- Shaft of the toothed sector in a pressure gauge; the sector must turn with it and run true, since it drives a fine gear.
- Heights from the back plate's inner face. Back bearing: 2.0 mm hole, height -1.21 to 0. Front bearing: 2.0 mm hole, 8 to 9.21.
- Sector: 1.21 mm sheet with a 3.0 mm hole, its front face at 5.0.
- A nut that turns with the sector can come within 2.65 mm of the axis, between heights 1.6 and 4.5.
- Swings 25°, with up to 2.4 N mm from a hairspring through the gears.
- A drop of damping oil in each bearing; -40 to +60 °C.
- 10,000 a year.

Fine teeth need the sector concentric with both pivots, so pivots and seat are turned in one chucking, from 304 bar.

From the back: a 1.96 mm pivot with 0.04 mm of play, a 3 mm shaft, then a 4.8 mm collar whose front face stands at 3.79. The sector rests on that collar, which puts its front face at 5.0. The collar's radius of 2.4 mm stays 0.25 mm inside the nut's path.

The seat is 3.02 mm, a light press in the 3.0 mm hole, and its end is staked over to a 3.6 mm rim. Press and rim together carry the 2.4 N mm. 304 is ductile enough to stake. In front of the seat the shaft narrows to 2.6 mm, so the sector slides over it from that end.

The shoulders stop 0.1 mm short of each plate. The front pivot has a small chamfer to find its hole when the plate goes on last.

The part in CadQuery (millimetres):

```python
"""Arbor."""

import cadquery as cq

PLATE_T = 1.21
GAP = 8
END_PLAY = 0.1
FIT = 0.02
PLAY = 0.04
PIVOT_D = 2
PIVOT_L = 1.3
SHAFT_D = 3
LEAD_IN = 0.15
SECTOR_TOP = 5
RIVET_D = 3.6
COLLAR_D, COLLAR_FROM, ARBOR_NECK, STAKE_H = 4.8, 2.5, 2.6, 0.3  # arbor


def stepped(z, *steps):
    """Half section of a shaft that starts at z; each step is (diameter, z at its end)."""
    points = [(0, z)]
    for d, end in steps:
        points += [(d / 2, z), (d / 2, end)]
        z = end
    return points + [(0, z)]


ARBOR_SHAFT = stepped(END_PLAY - PIVOT_L, (PIVOT_D - PLAY, END_PLAY), (SHAFT_D, COLLAR_FROM), (COLLAR_D, SECTOR_TOP - PLATE_T), (SHAFT_D + FIT, SECTOR_TOP),
                      (RIVET_D, SECTOR_TOP + STAKE_H), (ARBOR_NECK, GAP - END_PLAY), (PIVOT_D - PLAY, GAP + PIVOT_L - LEAD_IN))[:-1]
ARBOR_SHAFT += [((PIVOT_D - PLAY) / 2 - LEAD_IN, GAP + PIVOT_L), (0, GAP + PIVOT_L)]

result = cq.Workplane("XZ").polyline(ARBOR_SHAFT).close().revolve(360, (0, 0, 0), (0, 1, 0))
```
